Each half of a robot's rigid rear axle needs a beam from the central gearbox out to the wheel bearing, with the drive shaft turning inside it.

Distances from the vehicle's middle:
- Gearbox: face at 85, with a centring recess of 50.2 mm diameter that goes in to 80. The beam's end locates there.
- Flange: 8 mm thick, welded round the beam from 85 to 93 and screwed to the gearbox's face.
- Bearing housing: a socket from 284 to 294, bored to suit the beam.
- Inside: a rotating sleeve of 37 mm diameter up to 118, then a shaft that reaches 34 mm at the outer end.
- Suspension brackets are welded round the beam at 230.
- Wheel load: 4200 N upward at 354, bumps included. Torque between gearbox and brackets: 270 N m.
- 200 a year, exposed to water and stones.

The gearbox recess fixes the outside at 50 mm, and the turning sleeve limits the wall. Drawn tube of 50 x 4 has a 42 mm bore, 2.5 mm clear of the sleeve all round.

It is strong enough. The wheel load acts 124 mm outside the brackets: 4200 x 124 = 520 N m on a section modulus of 6160 mm3, or 85 MPa. The 270 N m of torque adds 22 MPa of shear. S355 leaves a good margin for the welds, and takes them without preheating at this thickness.

I saw it to 213 mm, from 81 to 294. The inner end enters the recess by 4 mm and stops 1 mm short of its bottom, so the joint closes on the gearbox's face and not on the tube. The outer end fills the housing's socket.

There are no holes or steps. Drawn tube is round enough to centre in the recess as it comes.

The part in CadQuery (millimetres):

```python
"""Axle tube. z = 0 is its inner end, 81 mm from the vehicle's middle; z runs outward."""

import cadquery as cq

AXLE_TUBE_D, AXLE_TUBE_WALL, AXLE_TUBE_FROM, AXLE_TUBE_TO = 50, 4, 81, 294


def make_axle_tube():
    return ring(AXLE_TUBE_D - 2 * AXLE_TUBE_WALL, AXLE_TUBE_D, AXLE_TUBE_TO - AXLE_TUBE_FROM)


def ring(bore, outside, length):
    return cq.Workplane("XY").circle(outside / 2).circle(bore / 2).extrude(length)


result = make_axle_tube()
```
